Could you design the pipe that feeds the nozzles in front of a solar panel robot's brush? It hangs under a curved hood, between end ribs that are 1,112 mm apart.

From the pipe's middle, six G1/8 nozzles stand at 101, 303 and 505 mm to each side. They point forward and 35 degrees below horizontal with the brush head level. A G1/8 elbow feeds the pipe from straight above, at the middle. Four clips for a 20 mm round hold it at 150 and 410 mm to each side.

The water arrives at up to 10 bar and is sometimes hard, so the crew should be able to flush the pipe from end to end. The nozzles and the elbow each have a 5 mm thread and go in with thread sealant. The pipe sits in spray and sun all year. One goes on each robot, which makes 300 a year.

Pressure hardly matters in a pipe this small; the threads decide the wall. I take 6063 tube, 20 mm outside with a 5 mm wall. A G1/8 thread then gets 5 mm straight in the wall, and no bosses have to be welded on. The round outside falls away 1.3 mm at the sides of the hole, so about four of the turns are full, which is ample for 10 bar.

The tube is sawn to 1,070 mm, drilled, tapped and anodised. That length carries the last nozzles at 505 mm and leaves 21 mm to each rib for the heads of the end plugs.

Both ends are tapped M12 × 1, 10 mm deep. The 10 mm bore needs only a light cut for that, and with both plugs out the crew can flush the pipe from end to end. The plug threads end well clear of the outer nozzle holes.

The plugs have 6 mm hex sockets, and the ribs stand across the pipe's ends, 18 mm from the plugs' 3 mm heads. An ordinary key's short arm is 32 mm long and can't get in there. A pipe short enough to let it in would bring the plug threads to about 1 mm from the outer nozzle holes. So I've asked the hood's designer for a 10 mm hole in each rib, in line with the pipe, through which the key's long arm reaches the plug from outside. Without these holes the crew can't flush the pipe on the robot.

At the plug threads the wall is down to 4 mm. There 10 bar gives a hoop stress of about 2 MPa, which is negligible. The six nozzle holes share one angle, and the feed hole is drilled from above.

The model, in build123d:

```python
"""Spray bar. Tapped G1/8 for the nozzles and the elbow, M12 x 1 for the end plugs."""

from math import cos, radians, sin, tan
from build123d import *

SIDES = (-1, 1)  # right, left
UP = (0, 0, 1)
G18 = 9.728
BAR_D, BAR_WALL, BAR_HALF, BAR_PLUG, BAR_TAP = 20, 5, 535, 12, 10
NOZZLES = 6
NOZZLE_PITCH = 202
NOZZLE_ANGLE = -35
BASE = (Align.CENTER, Align.CENTER, Align.MIN)


def row(count, pitch):
    return [(k - (count - 1) / 2) * pitch for k in range(count)]


def hole(start, along, d, depth):
    with Locations(Plane(start, z_dir=along)):
        Cylinder(d / 2, depth, align=BASE, mode=Mode.SUBTRACT)


def blind(start, along, d, depth):
    """A drilled hole that ends in the drill's point."""
    hole(start, along, d, depth)
    with Locations(Plane(start, z_dir=along).offset(depth)):
        Cone(d / 2, 0, d / 2 / tan(radians(59)), align=BASE, mode=Mode.SUBTRACT)


NOZZLE_WAY = (cos(radians(NOZZLE_ANGLE)), 0, sin(radians(NOZZLE_ANGLE)))
BAR_PORTS = [*[(y, NOZZLE_WAY) for y in row(NOZZLES, NOZZLE_PITCH)], (0, UP)]

with BuildPart() as bar:
    with BuildSketch(Plane.XZ):
        Circle(BAR_D / 2)
        Circle(BAR_D / 2 - BAR_WALL, mode=Mode.SUBTRACT)
    extrude(amount=BAR_HALF, both=True)
    for y, way in BAR_PORTS:
        hole((0, y, 0), way, G18, BAR_D)
    for s in SIDES:
        blind((0, s * BAR_HALF, 0), (0, -s, 0), BAR_PLUG - 1, BAR_TAP + 3)
        hole((0, s * BAR_HALF, 0), (0, -s, 0), BAR_PLUG, BAR_TAP)

result = bar.part
```
